Inside a plastic junction box, 294 x 258 mm within its walls, a control board and a radio receiver need a common base that can be fitted out on the bench and then put in whole. From the box's centre, x along it and y up, four bosses stand at (±125, ±107), each round a metal pillar from the robot's frame that is tapped M5 for the plate's screw, and leads enter through the back at (75, -58) from a 34 mm bore. The board has M3 holes at (-115, 70), (25, 70), (-115, -30) and (25, -30) and needs room beneath it, the receiver has M4 feet at (57, 70) and (113, 70), and the box rides on a robot that shakes; ten are made a year.

Board and receiver weigh little, so the plate mainly has to stay flat on its four bosses and hold threads. It is 3 mm 5052, laser-cut and left flat.

At 270 x 234 mm it reaches 10 mm past the M5 screws and stays 12 mm off the walls all round, so it drops in with its wiring attached. Its 6 mm holes allow for the scatter of the pillars, which stand on a welded frame.

Nothing behind the plate can be reached once it is in, so all threads are pressed in beforehand: standoffs in four 4.2 mm holes lift the board clear of the metal, and clinch nuts in two 5.4 mm holes take the receiver's screws. The plate's 3 mm gives both a firm grip under vibration.

A 50 mm hole lies over the lead entry. It is 16 mm wider than the bore, so the leads can fan out without rubbing on a cut edge.

CAD program (build123d, mm):

```python
"""Control plate."""

from build123d import *

M5_CLEAR = 5.5
MID_POST_Y = (275, 525)
CONDUIT_AT = (325, 420)
CONDUIT_D = 50
BOX_L = 300
BOX_H = 264
BOX_Y = 400
BOX_Z = 478
BOX_SCREW_Z = (371, 585)
BOX_PLATE_T = 3
BOX_SCREWS = [(y - BOX_Y, z - BOX_Z) for y in MID_POST_Y for z in BOX_SCREW_Z]
RECEIVER_AT, RECEIVER_FEET = (85, 70), [(-28, 0), (28, 0)]
BOARD_AT = (-45, 20)
BOARD_L = 150
BOARD_W = 110
BOARD_HOLES = [(sx * (BOARD_L / 2 - 5), sy * (BOARD_W / 2 - 5)) for sx in (-1, 1) for sy in (-1, 1)]
CUT = Mode.SUBTRACT


def holes(d, at):
    with Locations(*at):
        Circle(d / 2, mode=CUT)


def shifted(at, points):
    return [(at[0] + x, at[1] + y) for x, y in points]


CLINCH_M4_HOLE = 5.4
STANDOFF_HOLE = 4.2


def conduit_in_box(side):
    return side * (CONDUIT_AT[0] - BOX_Y), CONDUIT_AT[1] - BOX_Z


RECEIVER_SCREWS, STANDOFFS = shifted(RECEIVER_AT, RECEIVER_FEET), shifted(BOARD_AT, BOARD_HOLES)
side = -1
nuts = RECEIVER_SCREWS
standoffs = STANDOFFS

with BuildPart() as part:
    with BuildSketch():
        RectangleRounded(BOX_L - 30, BOX_H - 30, 5)
        holes(M5_CLEAR + 0.5, BOX_SCREWS)
        holes(CONDUIT_D, [conduit_in_box(side)])
        holes(CLINCH_M4_HOLE, nuts)
        if standoffs:
            holes(STANDOFF_HOLE, standoffs)
    extrude(amount=BOX_PLATE_T)

result = part.part
```
